- Rear member of the lower frame of a wheeled display robot. It closes the frame behind the battery and carries half the battery's weight.
- Datum: the middle of its length; right is positive.
- Side rails of 25 x 25 tube meet it at both corners, their centre lines 819 mm apart. A 25 x 25 post stands on each corner.
- A 3 mm castor plate is welded under each end, from 287 to 409 mm, lapping 14 mm.
- The battery tray bolts down on top with M6 at ±100 mm.
- A service panel bolts to the front face with M5 at +160 and +198 mm.
- A fabric tape 820 mm long and 20 wide is glued along the rear face.
- Load: half of 12 kg through the tray bolts, with jolts of 3 g. Each castor pushes up with as much as 400 N at ±340 mm, or up to 38 mm to either side of that as its wheel trails.
- Outdoor use in dry weather, with road spray from below.
- 20 a year.

The neighbours are 25 mm square tube, so this is too: S235, sawn and then drilled in a jig. Its ends are mitred at 45 degrees, 844 mm long outside and 794 inside, which closes the corners and gives the rear tape an unbroken face.

The battery asks little. At 3 g each tray bolt brings about 90 N, 310 mm from the corner, so 28 N m. With a 1.2 mm wall and a 9 mm hole in the upper face, that is about 45 MPa against a yield of 235. A castor's 400 N acts 70 mm from the corner, or 108 with its wheel trailed inward, and bends the rail the other way with at most 43 N m, which is about 70 MPa.

A 1.2 mm wall is too thin to tap, so the holes take rivet nuts: 9 mm for the two M6 on top, 7 mm for the two M5 in the front face. Each passes one wall only, which leaves the rear face whole. Welding closes the tube, so a 5 mm hole in the middle of the underside lets out weld gas and, later, water.

CAD program (FreeCAD, mm):

```python
"""Lower rear rail, drawn turned half round: its rear face lies at -y, and the brief's right is -x."""

import FreeCAD as App
import Part
from FreeCAD import Vector

BASE_W = 850
CLOTH = 0.5  # coated polyester
SKIRT_X = BASE_W / 2 - 2 * CLOTH  # inner faces of the skirt, from its middle
RIVET_NUT = {5: (7, 10, 1, 13, 5.5), 6: (9, 13, 1.5, 15.5, 6.5)}  # hole, head, head height, length, thread
RIVET_HOLE = {d: row[0] for d, row in RIVET_NUT.items()}
TUBE, TUBE_R = 25, 2
LOW_WALL = 1.2
SHEET_T = 2
FRAME_X = SKIRT_X - SHEET_T  # outer faces
RAIL_X = FRAME_X - TUBE / 2  # centre lines
VENT_HOLE = 5
TRAY_SCREW_X = 100
PANEL_SCREW_X = (160, 198)
SIDES = (-1, 1)


def rounded_bar(length, size, r):
    bar = Part.makeBox(length, size, size, Vector(-length / 2, -size / 2, -size / 2))
    return bar.makeFillet(r, [e for e in bar.Edges if e.BoundBox.XLength > length / 2])


TOP, BOTTOM, INNER = Vector(0, 0, 1), Vector(0, 0, -1), Vector(0, 1, 0)
PANEL_HOLES = [(-x, RIVET_HOLE[5], INNER) for x in PANEL_SCREW_X]
TRAY_HOLES = [(s * TRAY_SCREW_X, RIVET_HOLE[6], TOP) for s in SIDES]
DRAIN = [(0, VENT_HOLE, BOTTOM)]


def frame_tube(length, holes, wall):
    blank = length + 2 * TUBE
    tube = rounded_bar(blank, TUBE, TUBE_R).cut(rounded_bar(blank, TUBE - 2 * wall, TUBE_R - wall))

    # the long side lies at -y
    long_x, short_x = length / 2 + TUBE, length / 2 - TUBE
    outline = Part.makePolygon([
        Vector(-long_x, -TUBE, -TUBE),
        Vector(long_x, -TUBE, -TUBE),
        Vector(short_x, TUBE, -TUBE),
        Vector(-short_x, TUBE, -TUBE),
        Vector(-long_x, -TUBE, -TUBE),
    ])
    tube = tube.common(Part.Face(outline).extrude(Vector(0, 0, 2 * TUBE)))

    for x, d, way in holes:
        tube = tube.cut(Part.makeCylinder(d / 2, TUBE, Vector(x, 0, 0), way))
    return tube


result = frame_tube(2 * RAIL_X, TRAY_HOLES + PANEL_HOLES + DRAIN, LOW_WALL)
Part.show(result)
```
